Two hollow pivots stand side by side on a plate of our patient lift, 46.5 mm apart, each with a rod turning on it. We need a part across their free ends that stops the rods from sliding off and steadies both pivots.

The pivots' ends are level, 14 mm across, with M8 screws through them that have 14 mm button heads. The rods' bores are 16 mm. Midway between the pivots the part also carries a guard: a spacer of 6 mm outside diameter and 5 mm length stands there, held by an M4 x 10 screw. Someone may push on the guard with 500 N, in or out.

Everything turns inside a round shell of 37 mm inside radius about that midpoint. Above the part's seat on the pivots, 4.2 mm is free before the next moving plate, except round the screws. Indoor use; two per chair, 400 a year.

A flat strip does all three jobs, so I laser-cut it from 4 mm S355 sheet and zinc-plate it. No bend is needed, and the 4 mm just clears the moving plate.

It is 24 mm wide with round ends. That covers the 16 mm rod bores and gives the 14 mm screw heads a full seat. The ends reach 23.2 + 12 = 35.2 mm from the middle, inside the 37 mm shell.

Two 8.2 mm holes pass the M8 screws. The hole in the middle is tapped M4, about five and a half turns in the sheet, so there is no nut to get between the rods.

With 500 N on the guard the strip bends between the pivots: 500 x 46.5 / 4 = 5.8 N m. At the threaded hole, 20 mm of width remains, and the stress is about 109 MPa against a yield of 355.

The model, in build123d:

```python
"""Rear bridge."""

from math import acos, atan2, cos, degrees, dist, radians, sin
from build123d import *

def polar(radius, angle, centre=(0, 0)):
    return centre[0] + radius * cos(radians(angle)), centre[1] + radius * sin(radians(angle))


def heading(a, b):
    return degrees(atan2(b[1] - a[1], b[0] - a[0]))


LINK_ANGLE = -13.7
CARRIAGE_LEAN = 8
FRONT_CRANK_R, FRONT_CRANK_ANGLE, REAR_CRANK_ANGLE = 21, -67, -63
REAR_CRANK_R = FRONT_CRANK_R * cos(radians(FRONT_CRANK_ANGLE - LINK_ANGLE)) / cos(radians(REAR_CRANK_ANGLE - CARRIAGE_LEAN - LINK_ANGLE))
STUD_COLLAR = 24
BRIDGE_T = 4
DOWN = (Align.CENTER, Align.CENTER, Align.MAX)


def closed(runs):
    """A face from (start, middle, end) arcs or corners, with straight lines between them."""
    edges = []
    for (start, middle, end), following in zip(runs, runs[1:] + runs[:1]):
        if dist(start, end) > 1e-6:
            edges.append(Edge.make_three_point_arc(start, middle, end))
        if dist(end, following[0]) > 1e-6:
            edges.append(Edge.make_line(end, following[0]))
    face = Face(Wire(edges))
    return face if face.normal_at().Z > 0 else -face


def wrapped(*circles):
    """The outline that runs anticlockwise from circle to circle (x, y, radius); a negative radius is a hollow."""
    normals = [heading(a, b) - degrees(acos((a[2] - b[2]) / dist(a[:2], b[:2]))) for a, b in zip(circles, circles[1:] + circles[:1])]
    runs = []
    for (x, y, radius), arrive, leave in zip(circles, normals[-1:] + normals[:-1], normals):
        sweep = (leave - arrive) % 360 if radius >= 0 else -((arrive - leave) % 360)
        runs.append(tuple(polar(radius, arrive + sweep * f, (x, y)) for f in (0, 0.5, 1)))
    return closed(runs)


def slot(a, b, width):
    return wrapped((*a, width / 2), (*b, width / 2))


def holes(where, diameter, depth, lead_in=0):
    with Locations(*where):
        Cylinder(diameter / 2, depth, align=DOWN, mode=Mode.SUBTRACT)
        if lead_in:
            Cone(diameter / 2, diameter / 2 + lead_in, lead_in, align=DOWN, mode=Mode.SUBTRACT)


radius = REAR_CRANK_R

with BuildPart() as bridge:
    extrude(slot((-radius, 0), (radius, 0), STUD_COLLAR), amount=BRIDGE_T)
    holes([Pos(s * radius, 0, BRIDGE_T) for s in (-1, 1)], 8.2, BRIDGE_T)
    holes([Pos(0, 0, BRIDGE_T)], 4, BRIDGE_T)

result = bridge.part
```
